The pin couples a low tug to the cart above it. It slides upright in a bronze bush with a 30 mm bore and passes a wiper at the top.

Datum: the top face of the boss round the bush. The bush runs from 6 to 66 mm below it. A block moves the pin through 50 mm; the pin stands on the block's floor, 95 mm below the datum when raised, and an M8 screw holds it from beneath. The cart's catch plates begin 28 mm above the datum, and the beam over them is at 74 mm. Raised, the pin must stand at least 20 mm into the catch; lowered, it mustn't stand proud of the boss.

It pulls with 470 N sideways, 850 N at worst, and may rise against the edge of a catch. Dusty floors. 200 a year.

Length first. Lowered, the tip may be no higher than the boss, so raised it is at most 50 mm above it. From the block's floor that makes 95 + 50 = 145 mm. But this leaves nothing for tolerances: a few tenths too much in the pin, the block or its drive, and the lowered tip stands proud of the boss. So the pin is 1 mm shorter, 144 mm. Lowered, it ends 1 mm below the boss; raised, it stands 21 mm into the catch and 25 mm short of the beam. The chamfer's shoulder is 141 mm above the foot: lowered, it lies 4 mm below the boss, only 1 mm inside the 5 mm deep wiper, and any lower it would let dust past into the bush.

Strength is no issue. Even 850 N at the tip's shoulder, 52 mm above the bush, gives 44 N m, and 30 mm of steel sees 17 MPa. Wear is the issue: the pin rubs in the bush, in the catch and under a wiper that meets dust. So I use hardened, ground and chromed shafting, which comes with the right surface and fits the bush without further grinding.

The lathe only cuts it to length and works the ends. The tip has a 3 mm chamfer, down to 24 mm, to slip off an edge; a 4 mm one would put its shoulder at the wiper's lower end. The foot has a small chamfer to enter the block, and a blind M8 thread, 20 mm deep, in the core, which stays soft enough to tap.

The part in FreeCAD (millimetres):

```python
"""Tow pin.

Its origin lies in the middle of its foot, 95 mm below the brief's datum when raised; z runs up to the tip.
"""

import FreeCAD as App
import Part
from FreeCAD import Vector

COARSE = {3: 0.5, 4: 0.7, 5: 0.8, 6: 1, 8: 1.25, 10: 1.5}  # thread pitches, ISO 261
PIN_D = 30
PIN_L = 144  # lowered, it ends 1 mm below the boss
PIN_TIP = 3  # keeps the shoulder inside the wiper
Z = Vector(0, 0, 1)


def rod(d, at, way, length):
    return Part.makeCylinder(d / 2, length, at, way)


def tapped(d, at, way, depth):
    """A blind thread, with its tapping drill three pitches deeper."""
    thread = rod(d, at, way, depth)
    drill = rod(d - COARSE[d], at, way, depth + 3 * COARSE[d])
    return thread.fuse(drill)


PIN_TAP = 20

foot = Part.makeCone(PIN_D / 2 - 1, PIN_D / 2, 1)
shank = rod(PIN_D, Vector(0, 0, 1), Z, PIN_L - PIN_TIP - 1)
tip = Part.makeCone(PIN_D / 2, PIN_D / 2 - PIN_TIP, PIN_TIP, Vector(0, 0, PIN_L - PIN_TIP))

p = shank.multiFuse([foot, tip]).removeSplitter()
p = p.cut(tapped(8, Vector(0, 0, 0), Z, PIN_TAP)).removeSplitter()

result = p
Part.show(result)
```
